- Job: hold a bundle of sensor leads up and clear of the moving levers behind a jointed hoop, on a hand-pushed pipe scanner.
- Seat: a flat neck of a hoop link, 9 mm wide along the pipe, with an M3 thread in its middle. Take that thread as datum.
- Beside the seat, 4.2 mm from the thread, the link steps up by 2 mm. The step runs along the pipe.
- The bundle crosses 35 to 45 mm behind the thread, at least 10 mm above the seat. It is 9 mm thick on some links and 7 mm on others, and is held by a cable tie 2.5 mm wide.
- Load: the leads' weight and tugs, 10 N at the bundle.
- Outdoors, near magnetic sensors. Leads must not chafe.
- 400 a year.

The stay is a small cantilever, so a bent strip does the job: 5052-H32 sheet, 2.5 mm thick and 8 mm wide, laser-cut, bent once and anodised. The alloy is non-magnetic and bends well at an inside radius of 3 mm.

One M3 screw holds the foot through a 3.4 mm hole. The edge of the foot lies 0.2 mm from the link's step, which keeps the stay from turning, so no second screw is needed.

The arm rises at 20° and carries the bundle 40 mm behind the screw and 13 mm above the seat. A 3 mm square eye near its end leaves a 6 mm bar. The tie goes through the eye and round the end, so it cannot slide along the arm. The outer corners are rounded by 2 mm for the leads' sake. That alone is not enough: the bundle lies across the strip's long edges, which would chafe the leads if they were left sharp from the laser. So the strip's edges, the eye's too, are rounded by 0.5 mm ahead of anodising. The rounding runs on round the foot, whose side keeps 1.5 mm of flat against the 2 mm step.

At the screw hole, 10 N × 40 mm over 4.57 mm³, the rounding taken off, gives 88 MPa, under half the yield.

The model, in CadQuery:

```python
"""Lead stay."""

import math

import cadquery as cq

NECK_W = 9
STAY_W = 8
STAY_T = 2.5
STAY_CORNER = 2
STAY_EDGE = 0.5  # the leads lie across the strip's edges
STAY_EYE_CORNER = 0.25  # leaves a flat as wide as the tie
STAY_HOLE = 3.4
STAY_FOOT, STAY_BEND_R, STAY_RISE, STAY_ARM, STAY_BAR, STAY_EYE = 10, 3, 20, 34, 6, 3


def bend(radius, angle):
    """A point (x, z) on the bend, at an angle from its foot end."""
    a = math.radians(angle)
    return (-STAY_FOOT - radius * math.sin(a), STAY_T + STAY_BEND_R - radius * math.cos(a))


rise = math.radians(STAY_RISE)
knee_x, knee_z = bend(STAY_BEND_R, STAY_RISE)
STAY_KNEE = cq.Plane(
    origin=(knee_x, 0, knee_z),
    xDir=(math.cos(rise), 0, -math.sin(rise)),
    normal=(math.sin(rise), 0, math.cos(rise)),
)

# The strip's side view, drawn across its width
outer_r = STAY_BEND_R + STAY_T
stay = (
    cq.Workplane("XZ", origin=(0, STAY_W / 2, 0))
    .moveTo(NECK_W / 2, 0)
    .lineTo(-STAY_FOOT, 0)
    .threePointArc(bend(outer_r, STAY_RISE / 2), bend(outer_r, STAY_RISE))
    .polarLine(STAY_ARM, 180 - STAY_RISE)
    .polarLine(STAY_T, 90 - STAY_RISE)
    .lineTo(knee_x, knee_z)
    .threePointArc(bend(STAY_BEND_R, STAY_RISE / 2), bend(STAY_BEND_R, 0))
    .lineTo(NECK_W / 2, STAY_T)
    .close()
    .extrude(STAY_W)
)
stay = stay.edges().filter(lambda edge: abs(edge.Length() - STAY_T) < 0.01).fillet(STAY_CORNER)

eye = cq.Sketch().rect(STAY_EYE, STAY_EYE).vertices().fillet(STAY_EYE_CORNER)
stay = stay.cut(
    cq.Workplane(STAY_KNEE)
    .center(STAY_BAR + STAY_EYE / 2 - STAY_ARM, 0)
    .placeSketch(eye)
    .extrude(-STAY_T)
)

# All edges of the arm's two broad faces but those at the bend; the rounding runs on round the foot
stay = (
    stay.faces()
    .sort(lambda face: face.Area())[-2:]
    .edges()
    .filter(lambda edge: abs(edge.Length() - STAY_W) > 0.01)
    .fillet(STAY_EDGE)
)

stay = stay.cut(cq.Workplane("XY").circle(STAY_HOLE / 2).extrude(STAY_T))

result = stay
```
